The pulley drives, or at the other end returns, the belt of a linear axis; one design must do both, 600 a year.

The belt is 30 mm wide with round teeth at 8 mm pitch, and must advance 176 mm a turn. Measured from the middle of the belt, 6008 bearings (bore 40, width 15) start at 19 mm on each side, and a loose guide ring, 3 mm thick with a 40.1 mm bore, lies against each bearing's inner face.

The motor arrives from one side in one of two ways. The first is a size 19 jaw coupling, 40 mm across, with a six-legged elastic star that starts 34 mm from the middle; it bears 21 Nm. The second is a 20 mm shaft with a 6 mm key, for the full 53 Nm. Bearings and rings must still go on from both ends. The belt loads the pulley with up to 5,700 N.

176 mm a turn at 8 mm pitch means 22 teeth. I start from toothed bar in 6061-T6 and turn both journals in one chucking, so that they run true to each other. The toothed face is 32 mm wide, 1 mm more than the belt on each side, and ends where the guide rings begin. The journals run out to 34 mm, the bearings' outer faces.

Three claws, 13 mm long, stand on one end. They are 30 degrees wide with gaps of 90, each for two legs of the star and one claw of the motor's hub. They are 39.5 mm across, so a 40 mm bearing slides over them.

The full torque goes through a 20 mm bore with a broached keyway. At 53 Nm a key over the whole 68 mm, standing 2.5 mm out of its shaft, presses its flank with 5,320 / (68 × 2.5) = 31 MPa, and 7.2 mm of journal remains outside the keyway. The part is anodised black with the journals masked.

The part in FreeCAD (millimetres):

```python
"""Pulley."""

import math
import FreeCAD as App
import Part
from FreeCAD import Vector

BEARING_BORE = 40
BEARING_W = 15
PITCH = 8
TEETH = 22
BELT_LAND = 0.69
PITCH_R = TEETH * PITCH / (2 * math.pi)
GROOVE_W, GROOVE_DEEP, GROOVE_TIP, FACE_W = 5.5, 3.6, 0.6, 32
FLANGE_L = 3
BEARING_Y = FACE_W / 2 + FLANGE_L
CLIP_Y = BEARING_Y + BEARING_W
JOURNAL_D, JOURNAL_END = BEARING_BORE + 0.01, CLIP_Y  # k6
PULLEY_BORE, KEYWAY_W, KEYWAY_TO = 20, 6, 12.8  # H7, with a DIN 6885 keyway: a plug-in shaft carries the full torque
CLAWS, CLAW_D, CLAW_BORE, CLAW_H = 3, 39.5, 22, 13  # half of a size 19 jaw coupling, 40 across, whose star bears 21 Nm, 42 at a peak
STAR_R, STAR_LEG, STAR_CROWN = 15, 8, 20  # the star's six crowned legs: where they are widest, that width, and their flanks' radius

Z = Vector(0, 0, 1)


def toothed_bar():
    outside = PITCH_R - BELT_LAND
    r = GROOVE_W / 2
    x0, x1 = outside - GROOVE_DEEP + r, outside + GROOVE_DEEP
    z = -FACE_W / 2
    a, b = Vector(x0, r, z), Vector(x0, -r, z)
    c, d = Vector(x1, -r, z), Vector(x1, r, z)
    outline = Part.Wire([
        Part.Arc(a, Vector(x0 - r, 0, z), b).toShape(),
        Part.LineSegment(b, c).toShape(),
        Part.LineSegment(c, d).toShape(),
        Part.LineSegment(d, a).toShape(),
    ])
    groove = Part.Face(outline).extrude(Vector(0, 0, FACE_W))
    grooves = [groove.rotated(Vector(), Z, i * 360 / TEETH) for i in range(TEETH)]
    bar = Part.makeCylinder(outside, FACE_W, Vector(0, 0, z)).cut(grooves)
    tips = [
        e
        for e in bar.Edges
        if abs(e.CenterOfMass.z) < 0.01
        and math.hypot(e.CenterOfMass.x, e.CenterOfMass.y) > outside - 0.01
    ]
    return bar.makeFillet(GROOVE_TIP, tips)


def claw_gap():
    """The room toward +x for two legs of the star and a claw of the motor's hub: 90 degrees wide at the legs' crowns."""
    turn = math.radians(90 / CLAWS)
    x, y = STAR_R, STAR_LEG / 2 - STAR_CROWN
    crown_x = x * math.cos(turn) - y * math.sin(turn)
    crown_y = x * math.sin(turn) + y * math.cos(turn)
    flanks = [
        Part.makeCylinder(STAR_CROWN, CLAW_H, Vector(crown_x, y, JOURNAL_END))
        for y in (crown_y, -crown_y)
    ]
    return flanks[0].common(flanks[1])


journal = Part.makeCylinder(JOURNAL_D / 2, 2 * JOURNAL_END, Vector(0, 0, -JOURNAL_END))
journal = journal.makeChamfer(0.5, [e for e in journal.Edges if e.BoundBox.ZMax < 0])

top = Vector(0, 0, JOURNAL_END)
claws = Part.makeCylinder(CLAW_D / 2, CLAW_H, top).cut(
    Part.makeCylinder(CLAW_BORE / 2, CLAW_H, top)
)
gap = claw_gap()
for i in range(CLAWS):
    claws = claws.cut(gap.rotated(Vector(), Z, i * 360 / CLAWS))

bore = Part.makeCylinder(PULLEY_BORE / 2, 2 * JOURNAL_END, Vector(0, 0, -JOURNAL_END))
keyway = Part.makeBox(
    KEYWAY_TO, KEYWAY_W, 2 * JOURNAL_END, Vector(0, -KEYWAY_W / 2, -JOURNAL_END)
)

result = toothed_bar().fuse(journal).fuse(claws).cut(bore).cut(keyway).removeSplitter()
Part.show(result)
```
